Each arm of a small humanoid robot hangs on an actuator inside the chest. This part holds that actuator's inner face and ties it to the front and rear chest plates.

Datum: the actuator's axis where it meets that face; x outward along the axis, y rearward, z up.

- Actuator: 20.14 wide in y, from z 10 down to −30. Screw pilots at y ±7.2, z −12.8 and −27.2. A Ø15 boss stands 2 proud of the face, with a Ø5 pin beyond it.
- Chest plates: inner faces at y ±18.5, with Ø2.6 holes for M2 screws from outside at x 14 and 20, z 11.5.
- The deck's underside is at z 15.5, and a servo's side at x −7.9.
- Loads: 1.67 N m about the axis at stall, and about 0.35 N m across it from a loaded, outstretched arm.
- The same piece has to serve left and right.
- 4,000 a year.

The plates' screws come from outside and nobody can hold a nut in there, so the arms must be tapped. I take 2 mm 5052-H32, which gives M2 five turns, laser-cut and folded.

The web lies on the actuator's face with a 15.4 mm hole round the boss, which ends flush with the sheet. Four screws form a 14.4 mm square, so a stalled actuator loads each with 1.67 / (4 × 0.0102) = 41 N.

From the web's upper end an arm folds outward along each plate. Its outer face is at y ±18.5, and the actuator's flanks are more than 6 mm away. Two screws in each arm, 6 mm apart, keep it from turning on the plate. Beyond the bend the arms step up 3 mm, which gives the threads metal above z 11.5 and still leaves 0.5 mm under the deck. The piece is symmetric from front to rear, so turned about it serves the other shoulder.

The part in CadQuery (millimetres):

```python
"""Shoulder tie. Holds a shoulder servo's idler side, and reaches to both torso plates with a tapped arm each.
Drawn where the left one stands in the robot: the brief's datum is at (14, 0, 71) here, with the axes the same way."""

import math
import cadquery as cq

PLATE = 2  # torso plates and ties, which are tapped M2
SHEET = 1.5  # brackets, deck and feet
M2 = 2
M2_CLEAR = 2.3
SCREW_EDGE = 4
CASE_FACE = 18.5  # from the middle to each screwing face
COLLAR_D = 15
CASE_ROW, CASE_PITCH = 20, 7.2
TAIL_HOLES = [(CASE_ROW + CASE_PITCH, y) for y in (-CASE_PITCH, CASE_PITCH)]
NECK_HOLES = [(CASE_ROW - CASE_PITCH, y) for y in (-CASE_PITCH, CASE_PITCH)]
IDLER_HOLES = NECK_HOLES + TAIL_HOLES
CHEEK = 21
SHOULDER_Z = 71
SIDE_X = 52.5
SHOULDER_SERVO_X = SIDE_X - SHEET - CASE_FACE
TIE_SCREW_X, TIE_SCREW_Z = (28, 34), 82.5
TIE_Z = (40.5, 74.5, 83, 86)  # foot, underside and top of the bends, top of the arms


def both(*corners):
    """Half an outline and its mirror image in the y axis."""
    return [*corners, *[(-x, y) for x, y in corners[::-1]]]


PLATE_BEND = 2 * PLATE  # outside radius of a bend

foot, arm, top, high = TIE_Z
root, flat = SHOULDER_SERVO_X - CASE_FACE - PLATE, CASE_FACE - PLATE_BEND

# wall against the servo
wall = (
    cq.Workplane("YZ", origin=(root, 0, 0))
    .polyline(both((CHEEK / 2, foot), (CHEEK / 2, arm - 12), (flat, arm - 5), (flat, top)))
    .close()
    .extrude(PLATE)
)
wall = wall.edges("|X and <Z").fillet(2)
wall = (
    wall.edges("|X")
    .edges(cq.selectors.BoxSelector((root - 1, -CASE_FACE, arm - 13), (root + PLATE + 1, CASE_FACE, arm - 4)))
    .fillet(3)
)
wall_holes = (
    cq.Workplane("YZ", origin=(root, 0, 0))
    .pushPoints([(y, SHOULDER_Z - x) for x, y in IDLER_HOLES])
    .circle(M2_CLEAR / 2)
    .extrude(PLATE)
)
collar = cq.Workplane("YZ", origin=(root, 0, SHOULDER_Z)).circle(COLLAR_D / 2 + 0.2).extrude(PLATE)
wall = wall.cut(wall_holes).cut(collar)

# bend from the wall to an arm
bend_x, inside, slant = root + PLATE_BEND, PLATE_BEND - PLATE, math.sqrt(0.5)
bend = (
    cq.Workplane("XY", origin=(0, 0, arm))
    .moveTo(root, flat)
    .threePointArc((bend_x - PLATE_BEND * slant, flat + PLATE_BEND * slant), (bend_x, CASE_FACE))
    .lineTo(bend_x, CASE_FACE - PLATE)
    .threePointArc((bend_x - inside * slant, flat + inside * slant), (root + PLATE, flat))
    .close()
    .extrude(top - arm)
)

# arm
start, end = TIE_SCREW_X[0] - SCREW_EDGE, TIE_SCREW_X[1] + SCREW_EDGE
crank = [(start - (high - top), top), (start, high), (end, high), (end, arm)]  # it steps up, for metal above the screws
flange = (
    cq.Workplane("XZ", origin=(0, CASE_FACE, 0))
    .polyline([(bend_x, arm), (bend_x, top), *crank])
    .close()
    .extrude(PLATE)
    .edges("|Y")
    .edges("not <X")
    .fillet(2)
)
screws = (
    cq.Workplane("XZ", origin=(0, CASE_FACE, 0))
    .pushPoints([(x, TIE_SCREW_Z) for x in TIE_SCREW_X])
    .circle(M2 / 2)
    .extrude(PLATE)
)
side = bend.union(flange.cut(screws))

result = wall.union(side).union(side.mirror("XZ"))
```
